A four-pole motor's stator is a 30 mm stack of identical sheets, pressed into a 70 mm bore in an aluminium frame that warms to about 85 °C and must still grip it. A 39.5 mm rotor turns inside with 0.25 mm of air round it, and each pole carries 0.42 mWb at 50 Hz. The stack holds eight coils of 290 turns of 0.28 mm wire, one coil side to a slot, and has to be joined into a solid block before winding; the works builds 6,000 stators a year.

Eight coils have sixteen sides, so there are 16 slots. At 50 Hz, 0.5 mm M400-50A keeps the iron loss moderate, and makes 60 sheets a stack. That is 360,000 a year, which calls for a progressive die.

Iron and copper share the ring. Teeth 3.4 mm wide carry about 1.6 T, and the 5 mm back carries 0.21 mWb/(5.05 × 30 mm) = 1.4 T. What remains is a slot of about 49 mm² for 17.9 mm² of copper, with room for enamel and liner. The 2 mm mouth lets the wire in.

The rim is stamped with stock and ground in the stack to 70.09 mm. The frame gains about 0.05 mm on the steel when hot, so 0.04 mm of grip remains at the nominal sizes. Four grooves in the back take the welds below the rim. They lie behind teeth, where the back is deepest.

The model, in CadQuery:

```python
"""Stator lamination."""

import math
import cadquery as cq


def tan(degrees):
    return math.tan(math.radians(degrees))


def polar(radius, degrees):
    return radius * math.cos(math.radians(degrees)), radius * math.sin(math.radians(degrees))


STATOR_D = 70
STATOR_BORE = 40
STATOR_FIT = 0.09
WELDS, WELD_GROOVE_D, WELD_GROOVE_R = 4, 2.4, 35.3  # grooves in the stack's back, behind teeth
LAMINATION = 0.5
STATOR_SLOTS, TOOTH_W, SLOT_MOUTH, SLOT_LIP_R, SLOT_START_R, SLOT_END_R = 16, 3.4, 2, 20.8, 21.6, 30
SLOT_PITCH = 360 / STATOR_SLOTS
SLOT_LEAN = SLOT_PITCH / 2
SLOT_CENTRE = (SLOT_END_R + TOOTH_W / 2) / (1 + math.sin(math.radians(SLOT_LEAN)))
SLOT_R = SLOT_END_R - SLOT_CENTRE


def slot_side(start):
    """A stator slot on +x: where its upper side begins, and where it meets the round bottom."""
    dx, dy = polar(SLOT_R, 90 + SLOT_LEAN)
    return (start, dy - (SLOT_CENTRE + dx - start) * tan(SLOT_LEAN)), (SLOT_CENTRE + dx, dy)


(x0, y0), (x1, y1) = slot_side(SLOT_START_R)
neck = [
    (SLOT_LIP_R, -SLOT_MOUTH / 2),
    (STATOR_BORE / 2 - 1, -SLOT_MOUTH / 2),
    (STATOR_BORE / 2 - 1, SLOT_MOUTH / 2),
    (SLOT_LIP_R, SLOT_MOUTH / 2),
]
slot = (
    cq.Workplane("XY")
    .polyline([(x1, -y1), (x0, -y0), *neck, (x0, y0), (x1, y1)])
    .threePointArc((SLOT_END_R, 0), (x1, -y1))
    .close()
    .extrude(LAMINATION)
)
slots = (
    cq.Workplane("XY")
    .polarArray(0, 0, 360, STATOR_SLOTS)
    .eachpoint(lambda loc: slot.val().moved(loc))
)

lamination = (
    cq.Workplane("XY")
    .circle((STATOR_D + STATOR_FIT) / 2)
    .circle(STATOR_BORE / 2)
    .extrude(LAMINATION)
    .polarArray(WELD_GROOVE_R, SLOT_LEAN, 360, WELDS)
    .circle(WELD_GROOVE_D / 2)
    .cutBlind(LAMINATION)
    .cut(slots)
)

result = lamination
```
